Two scanners share one bracket under a robot's top plate: a 1.2 kg safety scanner hangs from it, and a 0.25 kg scanner stands on it and looks out over the plate. Heights count from the top plate's underside, x from the centreline and y forward from the axle: the plate is 9.53 mm thick, has M5 threads at x ±76, y 208 and 280, and a 70 mm wide opening for the upper scanner. The safety scanner, 102 mm wide, seats at −40 and has M5 threads, 11 deep, at x ±40, y 243 and 293; the upper one is 60 mm square, centred at y 222, with M3 threads at x ±21, a lead with a 15 mm plug leaving below at y 207, and a scan plane 62.5 mm above its foot that must clear the plate by 10 mm. Allow 5 g jolts, indoors; 300 a year.

Both scanners seat on one level, back to back, so a single folded hat does the job. It is laser-cut from 3.04 mm 5052 sheet, which takes these bends without cracking, and needs no tooling of its own.

The hat is 40 mm deep. That puts the upper scan plane 16 mm above the top plate. The hat is 116 mm wide outside, which leaves 104 mm flat between the bends for the 102 mm safety scanner. Its ears reach out to 88 mm for the M5 screws.

At 5 g the scanners weigh 71 N. On a strip 109 mm long and 116 mm across, that bends the floor by about 0.13 mm, so the scan planes hold their aim.

The upper scanner's M3 screws are countersunk from below, because the safety scanner seats flat against that face. A 17 mm hole passes the lead with its plug on.

The model, in FreeCAD:

```python
"""Laser hanger. Here z counts from the floor: the top plate's underside, TOP_Z, lies at 367.12."""

import FreeCAD as App
import Part
from FreeCAD import Vector

SHEET = 3.04
LIGHT_PLATE = 6.35
PLATE = 9.53
CLEAR = {3: 3.4, 4: 4.5, 5: 5.5, 6: 6.6, 8: 9, 10: 11}
SINK = 2.24  # ISO 10642 head over its thread
SIDES = (-1, 1)
TOP = 383
TOP_FACE = TOP - LIGHT_PLATE
TOP_Z = TOP_FACE - PLATE
LASER_HOLES = ((-21, 0), (21, 0))
LASER_LEAD = (0, -15)
LASER_LEAD_D = 17
COUPLING_LASER_Y = 222
SAFETY_LASER_Y = 268
SAFETY_HOLES = (40, 25)
HANGER_Z, HANGER_X, HANGER_Y, HANGER_EAR, HANGER_SCREWS = 327, 58, (192, 301), 88, (76, (208, 280))
DOWN = Vector(0, 0, -1)
Z = Vector(0, 0, 1)


def on(points, z):
    return [Vector(x, y, z) for x, y in points]


def corners(x, y, centre=(0, 0)):
    return [(centre[0] + s * x, centre[1] + e * y) for s in SIDES for e in SIDES]


def bends(shape, points):
    """The edges along y through points in x and z, on both sides."""
    y = sum(HANGER_Y) / 2
    middles = [Vector(s * x, y, z) for s in SIDES for x, z in points]
    return [e for e in shape.Edges if any((e.CenterOfMass - m).Length < 0.01 for m in middles)]


def hole(d, depth, places, way=DOWN):
    return [Part.makeCylinder(d / 2, depth, p, way) for p in places]


def sunk(m, depth, places, way=DOWN):
    """Clearance hole with the countersink of an ISO 10642 head."""
    rim = round(SINK * m + 0.05, 1) / 2
    return hole(CLEAR[m], depth, places, way) + [Part.makeCone(rim, 0, rim, p, way) for p in places]


COUPLING_LASER = Vector(0, COUPLING_LASER_Y, HANGER_Z + SHEET)
HANGER_HOLES = [(s * HANGER_SCREWS[0], y) for s in SIDES for y in HANGER_SCREWS[1]]

# Lower and upper face of the bent sheet, from the floor of the hanger to its ear
half = [(HANGER_X, HANGER_Z), (HANGER_X, TOP_Z - SHEET), (HANGER_EAR, TOP_Z - SHEET)]
other = [(HANGER_X - SHEET, HANGER_Z + SHEET), (HANGER_X - SHEET, TOP_Z), (HANGER_EAR, TOP_Z)]
section = [(-x, z) for x, z in half[::-1]] + half + other[::-1] + [(-x, z) for x, z in other]
points = [Vector(x, HANGER_Y[0], z) for x, z in section]
profile = Part.Face(Part.makePolygon(points + points[:1]))
hanger = profile.extrude(Vector(0, HANGER_Y[1] - HANGER_Y[0], 0))

# The inside radius of each bend is the sheet's thickness
hanger = hanger.makeFillet(SHEET, bends(hanger, [half[1], other[0]]))
hanger = hanger.makeFillet(2 * SHEET, bends(hanger, [half[0], other[1]]))

holes = hole(CLEAR[5], SHEET, on(HANGER_HOLES, TOP_Z) + on(corners(*SAFETY_HOLES, (0, SAFETY_LASER_Y)), HANGER_Z + SHEET))
holes += sunk(3, SHEET, on([(x, COUPLING_LASER_Y + y) for x, y in LASER_HOLES], HANGER_Z), Z)
holes += hole(LASER_LEAD_D, SHEET, [COUPLING_LASER + Vector(*LASER_LEAD, 0)])
hanger = hanger.cut(holes)

result = hanger
Part.show(result)
```
